Raise a trolley's drive shelf 80 mm above the carriage plate. Distances run forward from the trolley's centre. The 30 mm aluminium plate ends at 215 mm, and a hanger and a rotary joint occupy everything up to 160 mm. The shelf is a steel plate 10 mm thick and 120 mm wide. It reaches forward to a gear motor whose axis is at 343 mm. The pinion there meets its rack at 385 mm, 113 mm above the plate, and pushes sideways with up to 1,500 N, reversing. This must come apart so that the drive can be replaced. Only one trolley in each machine has it, so we need 12 a year.

The pinion's push acts at its teeth, about 193 mm in front of the block's middle, and tries to twist it: 1,500 × 0.193 = 290 Nm. Screws set wide apart resist that best, so the block takes the shelf's full 120 mm width, with three M8 screws in a row at 45 mm spacing. The outer two see 290 / 0.09 = 3.2 kN each from the twist. With the direct push and the teeth's thrust it is about 3.4 kN, so each needs some 23 kN of clamping at a friction of 0.15. The push also tips the block, by 1,500 × 0.113 = 170 Nm, which takes 170 / 0.09 = 1.9 kN off the clamping at one end and raises the need to some 25 kN. M8 screws of class 8.8 give only about 17 kN, so these must be class 12.9, tightened to 40 Nm for about 28 kN.

Depth is 40 mm, from 172 to 212 mm, which clears the hanger and stays on the plate. The screws run through 9 mm holes from the shelf right into the plate, so the block needs no threads.

It is a length of 6061 flat bar, sawn to size, drilled in a jig and anodised.

The part in build123d (millimetres):

```python
"""Shelf block. z = 0 is the carriage plate's top and y = 0 the trolley's centre; forward is -y."""

from build123d import *

RUNWAY_Z = 3000
RUNWAY_H = 200
GUIDE_H = 40
BED_T = 3  # rails and racks lie on epoxy that is poured under an aligned master bar, after welding
PINION_HUB = 18
RUNWAY_TOP = RUNWAY_Z + RUNWAY_H
GIRDER_Z = RUNWAY_TOP + BED_T + GUIDE_H
SHAFT_REACH = {"short": 63, "long": 173, "bridge": 530}  # gearbox face to the end of the pinion's hub
CARRIAGE_T = 30
CARRIAGE_Z = 3085
SHELF_Z = GIRDER_Z - BED_T + PINION_HUB - SHAFT_REACH["short"]
SHELF_BLOCK = (-212, -172)
UP = (0, 0, 1)
CLEARANCE = {3: 3.4, 4: 4.5, 5: 5.5, 6: 6.6, 8: 9, 10: 11}
COUNTERBORE = {3: 6.5, 4: 8, 5: 10, 6: 11, 8: 15}
CUT = Mode.SUBTRACT


def facing(way, points):
    """Places of holes and screws on a face that looks that way."""
    return [Plane(point, z_dir=way).location for point in points]


def sunk(spots, depth):
    return [spot * Pos(0, 0, -depth) for spot in spots]


def holes(spots, d, depth):
    """Plain, reamed or tapped holes; threads stand at their major diameter."""
    add([spot * Solid.make_cylinder(d / 2, depth, Plane.XY.offset(-depth)) for spot in spots], mode=CUT)


def screw_holes(spots, size, depth, seat=0):
    holes(spots, CLEARANCE[size], depth)
    if seat:
        holes(spots, COUNTERBORE[size], seat)


def block(x, y, z, r=0, mode=Mode.ADD):
    """A block between those limits, with its upright edges rounded."""
    with BuildSketch(Plane.XY.offset(z[0])) as sketch:
        with Locations((sum(x) / 2, sum(y) / 2)):
            RectangleRounded(x[1] - x[0], y[1] - y[0], r) if r else Rectangle(x[1] - x[0], y[1] - y[0])
    extrude(sketch.sketch, z[1] - z[0], dir=UP, mode=mode)


def both(half):
    return -half, half


SHELF_SCREWS = facing(UP, [(x, sum(SHELF_BLOCK) / 2, 0) for x in (-45, 0, 45)])
SHELF_BLOCK_H = SHELF_Z - CARRIAGE_Z - CARRIAGE_T

with BuildPart() as part:
    block(both(60), SHELF_BLOCK, (0, SHELF_BLOCK_H))
    screw_holes(sunk(SHELF_SCREWS, -SHELF_BLOCK_H), 8, SHELF_BLOCK_H)

result = part.part
```
